- Job: plain bearing for one of two guide rods that keep a cylinder's tool plate square.
- Rod: hard chromed steel, 24.90 mm, sliding 25 mm at up to 500 mm/s.
- Seat: 30 mm bore in an aluminium body, 50 mm long, from a shoulder at the rear to the floor of a felt's recess at the front. Hard anodising tightens the fit by another 0.025 mm.
- Running play wanted once fitted: about 0.05 mm.
- Load: 149 N sideways, acting 59 mm beyond the front end at full stroke.
- Greased at assembly; the felt in front keeps out dust. -10 to 60 °C.
- 10,000 a year.

The load is small but acts far outside the bearing, so length matters most. I use the whole 50 mm seat: the pressure at the front edge is then 149/(25 x 50) x (1 + 6 x 84/50) = 1.3 MPa, light work for greased phosphor bronze.

The bush is turned from tube, which saves boring out a solid bar. Its outside is 30.05 mm, so with the anodising it is 0.075 mm tight and needs no other fastening. I expect that press to close the bore by about 0.05 mm. I therefore turn it to 25 mm, which leaves the rod 0.05 mm of play; the fitted bore must be gauged.

Two grooves, 2 mm wide and 0.5 mm deep, hold grease. Each lies 12 mm from its end, so the bush can go in either way round. The edges at both ends are broken by 0.4 mm, which helps it into the seat and spares the chrome.

The model, in CadQuery:

```python
"""Guide bush. One long plain bearing with two grease grooves."""

import cadquery as cq

GUIDE_D = 25  # the bush's bore
BUSH_PRESS = 0.05
EDGE = 0.4  # broken edges
BUSH_OD, BUSH_L = 30, 50
GREASE_D, GREASE_W, GREASE_Z = 26, 2, (12, 36)


def press_bush(bore, seat, length):
    """A press-in bush with its edges broken."""
    r, outer = bore / 2, (seat + BUSH_PRESS) / 2
    return (
        cq.Workplane("XZ")
        .polyline([(r + EDGE, 0), (outer - EDGE, 0), (outer, EDGE), (outer, length - EDGE),
                   (outer - EDGE, length), (r + EDGE, length), (r, length - EDGE), (r, EDGE)])
        .close()
        .revolve(360, (0, 0, 0), (0, 1, 0))
    )


bush = press_bush(GUIDE_D, BUSH_OD, BUSH_L)
for z in GREASE_Z:
    bush = bush.cut(cq.Workplane("XY", origin=(0, 0, z)).circle(GREASE_D / 2).extrude(GREASE_W))

result = bush
```
